The last wheel in a hopping toy's gearbox drives the crank shaft. That shaft is a steel hexagon, 3 mm across flats, and the wheel must turn it without slip at up to 26 mN m. Pupils slide the wheel off and on by hand when they rebuild the gearbox, so no tools.

It is driven at 3.5 to 1 by a 12-tooth spur: module 0.5, 20 degrees, shift +0.3, 13.5 mm away. Measured along the shaft from the gearbox's middle, the spur covers 3.8 mm left to 2.4 mm right. A loose wheel ends at 1.7 mm left and a loose spacer of 5.2 mm diameter starts at 3.0 mm right; yours keeps them apart. A crown gear, 10.5 mm in radius round the spur's axis, starts at 2.1 mm right.

Speed is 525 rpm, with grease. 30,000 a year.

A ratio of 3.5 on 12 teeth gives 42. Their -0.3 shift balances the spur's +0.3 and holds the 13.5 mm centres.

The wheel is moulded in acetal with the hexagon in its bore. At 2.99 mm across flats the bore is 0.01 mm tight: the flats carry the torque, and the fit only keeps the wheel in place, so a hand can still slide it. A chamfered mouth leads the shaft in.

The teeth are 3 mm wide and see 26 / 10.5 = 2.5 N at stall. They end at 1.4 mm right, 0.7 mm short of the crown gear. Beyond them only a 5.2 mm hub goes on, slim enough to pass the crown gear's edge by 0.4 mm. The total length of 4.5 mm leaves 0.2 mm of float between the neighbours.

The web is 1.5 mm thick. Three gates spaced round it fill the rim evenly, and each is sunk in a dimple so that its stub stays below the flat face.

The model, in FreeCAD:

```python
"""Output gear."""

import FreeCAD as App
import Part
from FreeCAD import Vector
from math import acos, cos, degrees, pi, radians, sin, tan

LEFT, RIGHT = -1, 1
SIDES = (LEFT, RIGHT)
DRAFT = 1
LEAD_IN = 0.3
GEAR_PRESS = 0.01
FLOAT = 0.2  # end float and running play
MODULE = 0.5
PRESSURE = 20
SHIFT = 0.3
BACKLASH = 0.04
OUTPUT_TEETH = 42
OUTPUT_WIDE, OUTPUT_WEB, OUTPUT_RIM_R, OUTPUT_BOSS_D, OUTPUT_HUB = 3, 1.5, 8.4, 7, 4.5
GATE_RING_R, GATE_D, GATE_DIMPLE_D, GATE_DIMPLE = 6, 0.9, 2.4, 0.4  # three pin gates in the web, each sunk in a dimple
HEX_AF = 3
SPACER_D = 5.2


def polar(r, angle, z=0):
    return Vector(r * cos(radians(angle)), r * sin(radians(angle)), z)


def slope(high, angle=DRAFT):
    return abs(high) * tan(radians(angle))


O = [Vector(0, 0, 0)]


def post(places, d, z0, z1, taper=DRAFT):
    """Round bosses or cored pockets, d across at z0 and narrowing toward z1."""
    high = abs(z1 - z0)
    axis = Vector(0, 0, 1 if z1 > z0 else -1)
    posts = []
    for place in places:
        base = place + Vector(0, 0, z0)
        if taper:
            posts.append(Part.makeCone(d / 2, d / 2 - slope(high, taper), high, base, axis))
        else:
            posts.append(Part.makeCylinder(d / 2, high, base, axis))
    return posts


def hexagon(across_flats, z=0):
    """Flats face along y."""
    corner_r = across_flats / 2 / cos(radians(30))
    corners = [polar(corner_r, 60 * k, z) for k in range(6)]
    return Part.makePolygon(corners + corners[:1])


def base_radius(teeth):
    return MODULE * teeth / 2 * cos(radians(PRESSURE))


def half_tooth(teeth, shift, r):
    """Half the angle, in radians, that an involute tooth takes up at radius r."""
    pressure, here = radians(PRESSURE), acos(min(base_radius(teeth) / r, 1))
    thick = MODULE * (pi / 2 + 2 * shift * tan(pressure)) - BACKLASH
    return thick / (MODULE * teeth) + tan(pressure) - pressure - tan(here) + here


def gear_outline(teeth, shift):
    """Involute teeth, the first on +x."""
    pitch_r, base_r = MODULE * teeth / 2, base_radius(teeth)
    root_r, tip_r = pitch_r - MODULE * (1.25 - shift), pitch_r + MODULE * (1 + shift)

    def flank(r, centre, side):
        return polar(r, centre + side * degrees(half_tooth(teeth, shift, r)))

    low_r, step = max(root_r, base_r), 360 / teeth
    radii = [low_r + (tip_r - low_r) * f for f in (0, 0.2, 0.55, 1)]
    edges = []
    for centre in (k * step for k in range(teeth)):
        for side in SIDES:
            curve = Part.BSplineCurve()
            curve.interpolate([flank(r, centre, side) for r in radii])
            edges.append(curve.toShape())
            if root_r < base_r:
                edges.append(Part.LineSegment(flank(root_r, centre, side), flank(base_r, centre, side)).toShape())
        edges.append(Part.Arc(flank(tip_r, centre, -1), polar(tip_r, centre), flank(tip_r, centre, 1)).toShape())
        edges.append(Part.Arc(flank(root_r, centre, 1), polar(root_r, centre + step / 2),
                              flank(root_r, centre + step, -1)).toShape())
    return Part.Face(Part.Wire(Part.sortEdges(edges)[0]))


GATE_PLACES = [polar(GATE_RING_R, 120 * k) for k in range(3)]


def gate_dimples(gear):
    """The stubs at which the gates break off stay under the wheel's flat face."""
    gear = gear.cut(post(GATE_PLACES, GATE_DIMPLE_D, 0, GATE_DIMPLE, 10))
    return gear.fuse(post(GATE_PLACES, GATE_D, GATE_DIMPLE, FLOAT / 2, 0))


def make_output_gear():
    """z from its flat face; the hexagon bore is a light push fit, which keys it and lets the shaft find its place."""
    gear = gear_outline(OUTPUT_TEETH, -SHIFT).extrude(Vector(0, 0, OUTPUT_WIDE))
    gear = gear.cut(post(O, 2 * OUTPUT_RIM_R, OUTPUT_WIDE, OUTPUT_WEB))
    gear = gear.fuse(post(O, OUTPUT_BOSS_D, OUTPUT_WEB, OUTPUT_WIDE))
    gear = gear.fuse(post(O, SPACER_D, OUTPUT_WIDE, OUTPUT_HUB)).removeSplitter()
    gear = gear.cut(Part.Face(hexagon(HEX_AF - GEAR_PRESS)).extrude(Vector(0, 0, OUTPUT_HUB)))
    lead_af, lead_high = HEX_AF + 2 * LEAD_IN, 1.5 * LEAD_IN
    lead_in = Part.makeLoft([hexagon(lead_af), hexagon(lead_af - 2 * slope(lead_high, 45), lead_high)], True, True)
    gear = gear.cut(lead_in)
    return gate_dimples(gear).removeSplitter()


result = make_output_gear()
Part.show(result)
```
